Eight posts hold the roof of a small quadcopter over its floor. They are all the same part.
- Distance between the two plates: 35 mm.
- M3 screws come in along the axis from outside both plates and reach 5 to 8 mm past the plate's inner face.
- Two of the posts also guide a plastic tail piece, which slides over them with 5.4 mm bores.
- Battery and payload press on the roof with 141 N at full thrust, 18 N a post.
- Either end may go down.
- Outdoor use; low mass.
- 16,000 a year.

A 5 mm round bar slides into the 5.4 mm bores of the tail piece and still leaves 1 mm of wall round an M3 thread. That ring has 12.6 mm² of section, so 18 N gives only 1.4 MPa; the screws' own clamping is the larger load. Aluminium 6061-T6 is enough and light, and anodising protects it outdoors.

The post is sawn from drawn bar, then faced, drilled and tapped. Both ends are the same, so one turning program makes them and the assembler cannot fit a post upside down.

Each thread is 10.5 mm deep in a 12.5 mm drilled hole, so a screw that enters 8 mm does not bottom. About 8.5 mm of solid bar remains between the drill points. The length is 35 mm, and 0.2 mm chamfers break the outer edges.

The model, in build123d:

```python
"""Standoff."""

from build123d import *

CLEAR_H = 35
POST_D, POST_EDGE, POST_THREAD, POST_DRILL = 5, 0.2, 10.5, 12.5  # 9 of full thread for screws that enter 8 at most
BASE_UP = (Align.CENTER, Align.CENTER, Align.MIN)


def turned(profile):
    """The half section through (radius, z), to revolve about z."""
    with BuildSketch(Plane.XZ, mode=Mode.PRIVATE) as sketch:
        Polygon(*profile, align=None)
    return sketch.sketch


def drilled(diameter, depth):
    """The room of a drill, from z = 0 up, with its 118 degree point."""
    with BuildPart(mode=Mode.PRIVATE) as room:
        revolve(turned([(0, 0), (diameter / 2, 0), (diameter / 2, depth), (0, depth + 0.3 * diameter)]), Axis.Z)
    return room.part


with BuildPart() as post:
    Cylinder(POST_D / 2, CLEAR_H, align=BASE_UP)
    chamfer(post.edges().filter_by(GeomType.CIRCLE), POST_EDGE)
    with Locations(Location(), Location((0, 0, CLEAR_H), (180, 0, 0))):
        Cylinder(1.5, POST_THREAD, align=BASE_UP, mode=Mode.SUBTRACT)
        add(drilled(2.5, POST_DRILL), mode=Mode.SUBTRACT)

result = post.part
```
